- Edge trim for the right half of a field robot's solar roof, at the front.
- Datum: the front roof beam's centre line at the robot's middle; x forward, y left, z up from the roof's top, in mm.
- Beam: 40 wide, top at z −2, with M5 rivet nuts at x 0, y −22, −580, −1120 and −1620. Solar modules end at x −26.
- The left half meets it at the nose: x 140, y 0, crease at z −120. The side trim meets it at the corner: x 45, y −1730, crease at z −36. Its top flange is 29 wide, with its end cut on a slant from that corner to x −24, y −1701. Below the crease both have an edge turned in at 45°, 26 mm inward and 26 mm down.
- Rain sensor on top at (65, −150): screws 82 apart in y, and a 25 mm cable hole at y −70.
- Reflector 104 × 40 on the front at y −1326, z −26: screws 84 apart.
- Hands lean on it. Sun, rain. Visible; company green.
- 150 a year.

This is a long, light cover that people see and touch. I fold it from 2 mm 5052 aluminium, which bends well and doesn't rust where the coating chips, and powder-coat it green.

The roof comes to a point in the middle. One band across both halves would need a bend through its own flanges, so the trim is split there, with a 0.6 mm gap on this side.

The top flange is as thick as the step above the beam, so it lies level with the modules, and it stops 4 mm short of them. The front wall tapers from 120 mm at the nose to 36 mm at the corner. The edge turned in below stiffens it against leaning hands. Holes for screws, sensor cable and reflector are cut in the flat, before folding.

CAD program (FreeCAD, mm):

```python
"""Right front band. Its x is measured from 1940 mm behind the front roof beam's centre line; y and z are the brief's."""

import math
import FreeCAD as App
import Part
from FreeCAD import Vector

ROOF_FRONT = 1985
ROOF_NOSE = 2080
ROOF_HALF = 1730
BAND_T = 2
BAND_FRONT = 36
BAND_NOSE = 120
BAND_FACET = 26
ROOF_BEAMS = (-212, 1940)
RAIL_W = 25
RAIL_Y = 1713.5
BAND_SCREWS_Y = (22, 580, 1120, 1620)
WHITE_AT = (1326, -26)
REFLECTOR_SCREW = 42
SENSOR_AT = (2005, -150)
Z = Vector(0, 0, 1)


def holes(d, points, way):
    """Round cutters from each point along a vector."""
    return [Part.makeCylinder(d / 2, way.Length, p, way) for p in points]


def set_back(face, setback):
    """The corners a, b, c, d of a flat, with its edge a-b moved inward to make room for a bend."""
    a, b, c, d = face
    along = (b - a).normalize()
    inward = (d - a) - along * (d - a).dot(along)
    inward.normalize()
    return [
        a + (d - a) * (setback / (d - a).dot(inward)),
        b + (c - b) * (setback / (c - b).dot(inward)),
        c,
        d,
    ]


def bend(t, r, flat, normal, other, other_normal):
    """The bend between the first edges of two flats, as long as both edges reach.
    The normals point into the metal. r: the inside radius."""
    a, b = flat[:2]
    along = (b - a).normalize()
    start = max(0, (other[0] - a).dot(along))
    end = min((b - a).dot(along), (other[1] - a).dot(along))
    p, q = a + along * start, a + along * end
    section = Part.Face(Part.makePolygon([p, q, q + normal * t, p + normal * t, p]))
    axis = normal.cross(other_normal).normalize()
    return section.revolve(p + normal * (r + t), axis, math.degrees(normal.getAngle(other_normal)))


def sheet(t, flat, normal):
    return Part.Face(Part.makePolygon(flat + flat[:1])).extrude(normal * t)


FLANGE_FRONT = ROOF_BEAMS[1] - 22
FLANGE_SIDE = RAIL_Y - RAIL_W / 2
NOSE_WAY = Vector(ROOF_HALF, ROOF_NOSE - ROOF_FRONT, 0).normalize()


def nose_x(y):
    return ROOF_NOSE + (ROOF_FRONT - ROOF_NOSE) * abs(y) / ROOF_HALF


s = -1

y0, y1, f = s * 0.6, s * (ROOF_HALF - 2.5), BAND_FACET
x0, x1 = nose_x(y0), nose_x(y1)
crease = [Vector(x0, y0, -BAND_NOSE), Vector(x1, y1, -BAND_FRONT)]
inward, along = Vector(-f, 0, -f), (crease[1] - crease[0]).normalize()

wall = [Vector(x0, y0, 0), Vector(x1, y1, 0), crease[1], crease[0]]
top = [
    Vector(x0, y0, 0),
    Vector(x1, y1, 0),
    Vector(FLANGE_FRONT, s * (FLANGE_SIDE - 3), 0),
    Vector(FLANGE_FRONT, y0, 0),
]
facet = [crease[0], crease[1], crease[1] + inward - along * (f + 2), crease[0] + inward]

# directions from the outer surfaces into the metal
wall_in = Vector(-NOSE_WAY.x, -s * NOSE_WAY.y, 0)
top_in = Z * -1
facet_in = inward.cross(along).normalize()

r = BAND_T  # inside radius of the bends
top_setback = (r + BAND_T) * math.tan(wall_in.getAngle(top_in) / 2)
facet_setback = (r + BAND_T) * math.tan(wall_in.getAngle(facet_in) / 2)

wall = set_back(wall, top_setback)
top = set_back(top, top_setback)
top_bend = bend(BAND_T, r, wall, wall_in, top, top_in)

wall = set_back(wall[::-1], facet_setback)
# reversed, the wall starts with its crease edge
facet = set_back(facet, facet_setback)
facet_bend = bend(BAND_T, r, wall, wall_in, facet, facet_in)

part = top_bend.multiFuse(
    [
        facet_bend,
        sheet(BAND_T, wall, wall_in),
        sheet(BAND_T, top, top_in),
        sheet(BAND_T, facet, facet_in),
    ],
    1e-4,
).removeSplitter()

cutters = holes(5.5, [Vector(ROOF_BEAMS[1], s * y, 0) for y in BAND_SCREWS_Y], top_in * BAND_T)
white = Vector(nose_x(WHITE_AT[0]), s * WHITE_AT[0], WHITE_AT[1])
white_x = Vector(-s * NOSE_WAY.y, NOSE_WAY.x, 0)
cutters += holes(3, [white + white_x * (k * REFLECTOR_SCREW) for k in (-1, 1)], wall_in * BAND_T)
cutters += holes(3, [Vector(SENSOR_AT[0], SENSOR_AT[1] + k * 41, 0) for k in (-1, 1)], top_in * BAND_T)
cutters += holes(25, [Vector(SENSOR_AT[0], SENSOR_AT[1] + 80, 0)], top_in * BAND_T)  # cable way

result = part.cut(cutters)
Part.show(result)
```
